At the elbow of a robot's arm, a hollow head holds the joint's clamping screws and a bend in the harness. Fitters reach both through an opening in its flat side, which this part closes to IP65. With the joint axis as datum, the head's outline is a 50 mm radius that runs out tangentially to a straight end, 78 mm wide and 75 mm from the axis. The opening is a 40 mm radius about the axis, narrowing to two 11 mm corners centred 56 mm along and 17 mm to either side.

A 1 mm rubber gasket, squeezed to 0.8, goes under it. There is no load but the gasket's push, and the outside should be smooth. Build rate: 50 per year.

The cover follows the head's own outline, because the rim is only about 10 mm wide and the gasket needs all of it. I keep it 0.5 mm inside the round edge and 3 mm short of the straight end, with 6 mm corners.

It is 2 mm 5052 sheet, laser-cut and anodised, just thick enough for flush M3 heads. Six screws hold it: four on a 45 mm radius about the axis, and one near each outer corner. The gaps are 37 to 55 mm round the curve, but 70 mm across the straight end, since a screw midway would fall where the opening leaves just 8 mm of rim. Squeeze is lowest there, so that is the place to aim the hose on the first robot.

CAD program (CadQuery, mm):

```python
"""Head cover."""

from math import acos, atan2, cos, degrees, hypot, radians, sin
import cadquery as cq

CLEAR = {3: 3.4, 4: 4.5, 5: 5.5, 6: 6.6, 8: 9, 10: 11}  # ISO 273
SUNK_HEAD = 2.24  # ISO 10642, times the thread
SHEET = 2
HEAD_R = 50
HEAD_SCREW_PCD = 90


def polar(r, angle, about=(0, 0)):
    return (about[0] + r * cos(radians(angle)), about[1] + r * sin(radians(angle)))


def band(r, x, y, corner_r):
    """The outline of a band round a circle at the origin and two smaller ones at (x, -y) and (x, y)."""
    lean = degrees(atan2(y, x) + acos((r - corner_r) / hypot(x, y)))
    return (
        cq.Workplane("XY")
        .moveTo(*polar(r, lean))
        .threePointArc((-r, 0), polar(r, -lean))
        .lineTo(*polar(corner_r, -lean, (x, -y)))
        .threePointArc(polar(corner_r, -lean / 2, (x, -y)), (x + corner_r, -y))
        .lineTo(x + corner_r, y)
        .threePointArc(polar(corner_r, lean / 2, (x, y)), polar(corner_r, lean, (x, y)))
        .close()
    )


HEAD_SCREWS = [polar(HEAD_SCREW_PCD / 2, a) for a in (70, 145, 215, 290)] + [(52, s * 35) for s in (-1, 1)]

result = (
    band(HEAD_R - 0.5, 66, 32, 6)
    .extrude(SHEET)
    .faces(">Z")
    .workplane(origin=(0, 0, SHEET))
    .pushPoints(HEAD_SCREWS)
    .cskHole(CLEAR[3], SUNK_HEAD * 3, 90)
)
```
